The 16 mm bore of a hollow brass shaft serves as an air cylinder, and its open front end needs a wall through which a hardened 4.95 mm pin slides 78 mm at 500 mm/s. With the shaft's end face as datum, the piston must stop against the wall 6.5 mm inside, an air port's relief starts 11.25 mm inside, and a screwed-on flange closes the front with a flat floor 2.6 mm outside, in a 21 mm recess with a 5.3 mm hole for the pin. That flange must tighten on the shaft's own shoulder and not on the wall; air is at 6 bar (7 at most), the wall takes up to 141 N toward the front, and 400 are built a year.

Trapping the wall between shaft and flange saves any fastening of its own. Its 20 mm collar is 2.5 mm thick in a gap of 2.6 mm, so 0.1 mm stays free and the flange can seat where it should. Air and piston push the collar against the flange's floor.

I turn it from phosphor bronze, a good partner for a hardened pin, and ream the 5 mm bore, which guides the pin over 7 mm.

The 15.97 mm spigot reaches 6.5 mm into the shaft, where its end face stops the piston and leaves the air port free. A groove with a 13.5 mm root squeezes a 1.5 mm ring by 0.25 mm. The pin's own seal lies in a 7.5 mm recess, open at the front: it is simply pushed in, and the flange's floor keeps it there.

The part in FreeCAD (millimetres):

```python
"""End wall. The collar's front face is at y = 0 and the shaft's end face at y = 2.5; +y leads into the shaft."""

import FreeCAD as App
import Part
from FreeCAD import Vector

SNUG = 0.03
LEAD_IN = 0.5


def stepped(*rows, start=0, ends=(LEAD_IN, LEAD_IN), inside=False):
    """(diameter, y) corners of a turned outline. A row is (diameter, y where it ends), and a cone adds its end diameter."""
    corners = []
    for d, end, *cone in rows:
        corners += [(d, start), (cone[0] if cone else d, end)]
        start = end
    way = 2 if inside else -2
    (d0, y0), (d1, y1) = corners[0], corners[-1]
    corners = [(d0 + way * ends[0], y0), (d0, y0 + ends[0]), *corners[1:-1], (d1, y1 - ends[1]), (d1 + way * ends[1], y1)]
    return list(dict.fromkeys(corners))


def bored(*rows, **more):
    return stepped(*rows, inside=True, **more)


def grooved(d, root, at, width):
    """The two rows that lead up to and through a seal's groove."""
    return (d, at - width / 2), (root, at + width / 2)


THIN_GROOVE = 2
SHAFT_BORE = 16
WALL_COLLAR, WALL_L, WALL_RING_AT = 2.5, 9, 6
PIN_D = 5
WALL_OUT = stepped((20, WALL_COLLAR), *grooved(SHAFT_BORE - SNUG, 13.5, WALL_RING_AT, THIN_GROOVE), (SHAFT_BORE - SNUG, WALL_L))
WALL_IN = bored((7.5, THIN_GROOVE), (PIN_D, WALL_L), ends=(0, 0))


def half_section(outside, inside):
    """The face that is revolved about Y for a turned piece."""
    points = [Vector(d / 2, y, 0) for d, y in outside + inside[::-1]]
    return Part.Face(Part.makePolygon(points + points[:1]))


result = half_section(WALL_OUT, WALL_IN).revolve(Vector(0, 0, 0), Vector(0, 1, 0), 360)
Part.show(result)
```
